A pump's connecting rod is split at the crankpin, and this cap closes it round a pin 34.95 mm across and 28.4 mm long between the crank webs, with a 1.5 mm radius in the corner at each web. Taking the joint face and the pin's centre as datum, the rod has two M6 threads 24 mm either side, for screws 30 mm long, and each screw passes through a ground dowel sleeve, 8 mm outside and 8 mm long, that sits half in the rod and must stay with the cap when it is removed. The cap only draws the plunger back, with about 0.5 kN at 1,450 strokes a minute, while the screws pull the bore in by about 0.03 mm across the joint; oil arrives by splash, and the yearly need is 12,000.

Only 0.5 kN acts on the cap, so strength hardly matters. Shape and location do. Die-cast A380 needs machining only at the joint, bore, screw seats and holes, and runs on the steel pin without a shell.

The sleeves place the cap. Their seats are 7.98 mm, a press fit, and 4.5 mm deep. The screw holes are 6.6 mm, so the screws cannot pull the cap out of line with the sleeves.

The bore is 35.03 mm, centred 0.015 mm beyond the joint. Tightening takes up the extra width, which leaves a round bore with about 0.05 mm of play. At 28 mm wide the cap has 0.2 mm to each web, and the cast chamfers at the ends of its bore clear the pin's corner radii.

The crown is 6 mm thick and has a 4 mm hole that lets splashed oil reach the pin. Flat screw seats 15 mm from the joint leave 15 mm of screw for the rod.

The model, in CadQuery:

```python
"""Rod cap."""

import cadquery as cq

TIGHT = 0.02
STOCK = 0.5
CRANKPIN_D = 35
ROD_W, BIG_END_D = 28, 47
ROD_BOLT_Y, ROD_BOSS_L, ROD_BOSS_W, OIL_HOLE = 24, 15, 12, 4
BIG_END_RELIEF = 0.03  # across the joint, where the screws draw the bore in, so that it is round once bolted
BIG_END_BORE, BIG_END_CENTRE = CRANKPIN_D + BIG_END_RELIEF, (BIG_END_RELIEF / 2, 0)
ROD_SCREW_HOLE = 6.6  # ISO 273 medium for M6, so that only the dowel sleeves place the cap
ROD_SCREWS = [(-ROD_BOLT_Y, 0), (ROD_BOLT_Y, 0)]
DOWEL_D = 8
DOWEL_SEAT = 4.5
DOWEL_DRILL = 7.8


def half_eye(d, stock=0.3):
    """Core for one side of a bearing eye, with a cast chamfer."""
    return (
        cq.Workplane("XZ")
        .polyline([
            (0, 0),
            (d / 2 - stock - 0.5, 0),
            (d / 2 - stock, ROD_W / 2 - 1.8),
            (d / 2 + 1.5, ROD_W / 2),
            (0, ROD_W / 2),
        ])
        .close()
        .revolve()
    )


def dowel_seat(d):
    """Reamed for a dowel sleeve, which keeps the cap in line with its rod."""
    seats = cq.Workplane("YZ").pushPoints(ROD_SCREWS).circle(d / 2).extrude(-DOWEL_SEAT)
    drills = cq.Workplane("YZ").pushPoints(ROD_SCREWS).circle(DOWEL_DRILL / 2).extrude(-DOWEL_SEAT - 0.5)
    return seats.union(drills)


bosses = (
    cq.Workplane("XY")
    .rect(2 * ROD_BOSS_L + 2 * STOCK, 2 * ROD_BOLT_Y + ROD_BOSS_W)
    .extrude(ROD_BOSS_W / 2, taper=2)
)
casting = (
    cq.Workplane("XY")
    .circle(BIG_END_D / 2)
    .extrude(ROD_W / 2, taper=1.5)
    .union(bosses)
    .cut(half_eye(CRANKPIN_D))
    .mirror("XY", union=True)
)

beyond_joint = cq.Workplane("XY").box(2 * BIG_END_D, 2 * BIG_END_D, 2 * ROD_W, centered=(False, True, True))
bore = cq.Workplane("XY").center(*BIG_END_CENTRE).circle(BIG_END_BORE / 2).extrude(ROD_W, both=True)

boss_face = cq.Workplane("YZ", origin=(-ROD_BOSS_L, 0, 0))
screw_holes = boss_face.pushPoints(ROD_SCREWS).circle(ROD_SCREW_HOLE / 2).extrude(ROD_BOSS_L + 1)
spotfaces = boss_face.pushPoints(ROD_SCREWS).circle(6).extrude(-2)
oil_hole = cq.Workplane("YZ").circle(OIL_HOLE / 2).extrude(-BIG_END_D)

result = (
    casting
    .cut(beyond_joint)
    .cut(bore)
    .cut(screw_holes)
    .cut(spotfaces)
    .cut(dowel_seat(DOWEL_D - TIGHT))
    .cut(oil_hole)
)
```
